- Closes the motor end of a robot's elbow housing.
- Datum: the housing's round end face, 155 mm across, heights measured outward.
- Fixings: three M4 threads on a 141 mm circle, 120° apart. A gasket takes up 0.85 mm.
- Inside, on the same axis, the motor stands proud: 80 mm square up to 39 mm, then 76 mm diameter up to 65 mm. A cable plug on it reaches 49 mm radius at a height of 52 mm.
- It rides on the moving arm, so mass counts. Hoses and sleeves brush past and must not catch.
- Coolant splashes, oil mist and occasional knocks.
- Annual need: 500.

The cap has to clear a long motor, seal on a flat rim and offer nothing to snag. A dome with recessed screws does this. It is sand-cast in A356, which is light and stands knocks, then faced on the rim, tumbled and painted.

The dome is 71 mm high with a 4.5 mm wall. Its inside top is 66.5 mm above the rim; with the gasket that leaves a little over 2 mm to the motor's end. The side leans in from 77.5 mm radius near the rim to 69.5 mm at 48 mm height, so the pattern draws, and there is still room for the plug.

Each screw sits in a niche 18 mm wide that opens outward, so a key reaches it straight on. The niche floor is 4 mm thick under the head. Facing the rim is the only large machined surface.

CAD program (build123d, mm):

```python
"""Elbow cap. Its rim lies on z = 0, which the gasket holds 0.85 off the housing's end face; z points outward."""

import math
from functools import cache
from typing import NamedTuple
from build123d import *

STOCK = 3  # on cast faces that are machined
DRAFT = 1.5
CLEARANCE = {3: 3.4, 4: 4.5, 5: 5.5, 6: 6.6, 8: 9, 10: 11}
BARREL_R = 78
CAP = [(BARREL_R, 0), (77.5, 6), (69.5, 48), (59.5, 63), (40, 71)]  # radius, height
CAP_LEAN = (0, 0, 10, 50, 90)  # of its wall there
CAP_PCD, COVER_WALL, COVER_SEAT, NICHE, CAP_NICHE = 141, 4.5, 4, 10, 18
UP = (Align.CENTER, Align.CENTER, Align.MIN)


def facing(way, x=0, y=0, z=0):
    """The face through a point that looks along way, seen from outside with z up."""
    normal, right = {"+X": ((1, 0, 0), (0, 1, 0)), "-X": ((-1, 0, 0), (0, -1, 0)), "+Y": ((0, 1, 0), (-1, 0, 0)),
                     "-Y": ((0, -1, 0), (1, 0, 0)), "+Z": ((0, 0, 1), (1, 0, 0)), "-Z": ((0, 0, -1), (1, 0, 0))}[way]
    return Plane((x, y, z), right, normal)


def polar(radius, degrees):
    return radius * math.cos(math.radians(degrees)), radius * math.sin(math.radians(degrees))


def circle_of(pcd, count, start=0):
    return [polar(pcd / 2, start + k * 360 / count) for k in range(count)]


def turned(outline):
    """The solid about z of an outline (radius, height)."""
    return Solid.revolve(Face(Wire.make_polygon([(r, 0, z) for r, z in outline])), 360, Axis.Z)


class Holes(NamedTuple):
    """Holes into a face, so deep at full diameter. thread: size, pitch, depth; sink: a counterbore."""

    face: Plane
    spots: list
    d: float
    depth: float
    thread: tuple = None
    sink: tuple = None
    through: bool = False
    reamed: bool = False

    def places(self, lift=0):
        return [self.face.location * Pos(u, v, lift) for u, v in self.spots]

    def tools(self):
        wide, deep = (self.thread[0], self.thread[2]) if self.thread else self.sink or (self.d, self.depth)
        point = 0 if self.through else self.d / 2 * math.tan(math.radians(20))
        step = [(wide / 2, -deep), (self.d / 2, -deep)] if deep < self.depth else []
        tool = turned([(0, 0), (wide / 2, 0), *step, ((self.d if step else wide) / 2, -self.depth), (0, -self.depth - point)])
        return [place * tool for place in self.places()]


class Pocket(NamedTuple):
    """What is milled off over a face: wide, high, corner radius, up to that height."""

    face: Plane
    wide: float
    high: float
    radius: float
    height: float

    def tools(self):
        flat = Face.make_rect(self.wide, self.high)
        flat = Face(Wire.make_circle(self.radius)) if self.wide == self.high == 2 * self.radius else flat.fillet_2d(self.radius, flat.vertices()) if self.radius else flat
        return [self.face.location * Solid.extrude(flat, (0, 0, self.height))]


def clear(face, spots, m, depth, sink=None):
    return Holes(face, spots, CLEARANCE[m], depth, sink=sink, through=True)


def machine(features):
    """Cuts holes and pockets from the piece that is being built."""
    for feature in features:
        add(feature.tools(), mode=Mode.SUBTRACT)


CAP_SCREWS = circle_of(CAP_PCD, 3, 30)


def cover_features(screws):
    return dict(face=Pocket(facing("-Z"), 600, 300, 0, STOCK + 1),
                screws=clear(facing("+Z", z=COVER_SEAT + 1), screws, 4, COVER_SEAT + 1, sink=(8, 1)))


def cover_casting(outside, inside, screws, ways, height, niche=NICHE):
    """The skin with its niches, and the room inside it."""
    with BuildPart() as room:
        add(inside)
        with Locations(*[Location(spot, way) * Pos((niche - NICHE) / 2, 0, -STOCK) for spot, way in zip(screws, ways)]):
            Cone(niche / 2 + 3.5, niche / 2 + 4.5 + height / 25, height + STOCK, align=UP, mode=Mode.SUBTRACT)
    with BuildPart() as skin:
        add(outside)
        with BuildSketch(Plane.XY.offset(COVER_SEAT + 1)):  # each niche opens outward
            with Locations(*[Location(spot, way) * Pos((niche + NICHE) / 2, 0) for spot, way in zip(screws, ways)]):
                SlotCenterToCenter(2 * NICHE, niche)
        extrude(amount=height, taper=-DRAFT, mode=Mode.SUBTRACT)
    return skin.part, room.part


def cap_dome(inset):
    points = [(r - polar(inset, lean)[0], z - polar(inset, lean)[1]) for (r, z), lean in zip(CAP, CAP_LEAN)]
    with BuildPart() as dome:
        with BuildSketch(Plane.XZ):
            with BuildLine():
                Polyline(points[-1], (0, points[-1][1]), (0, -STOCK), (points[0][0] + 0.2, -STOCK), *points[1:3])
                ThreePointArc(*points[2:])
            make_face()
        revolve(axis=Axis.Z)
    return dome.part


ELBOW_CAP = cover_features(CAP_SCREWS)


@cache
def elbow_cap_casting():
    return cover_casting(cap_dome(0), cap_dome(COVER_WALL), CAP_SCREWS, [math.degrees(math.atan2(v, u)) for u, v in CAP_SCREWS], CAP[-1][1], CAP_NICHE)


casting = elbow_cap_casting()
features = ELBOW_CAP

skin, room = casting
with BuildPart() as cover:
    add(skin)
    add(room, mode=Mode.SUBTRACT)
    machine(features.values())

result = cover.part
```
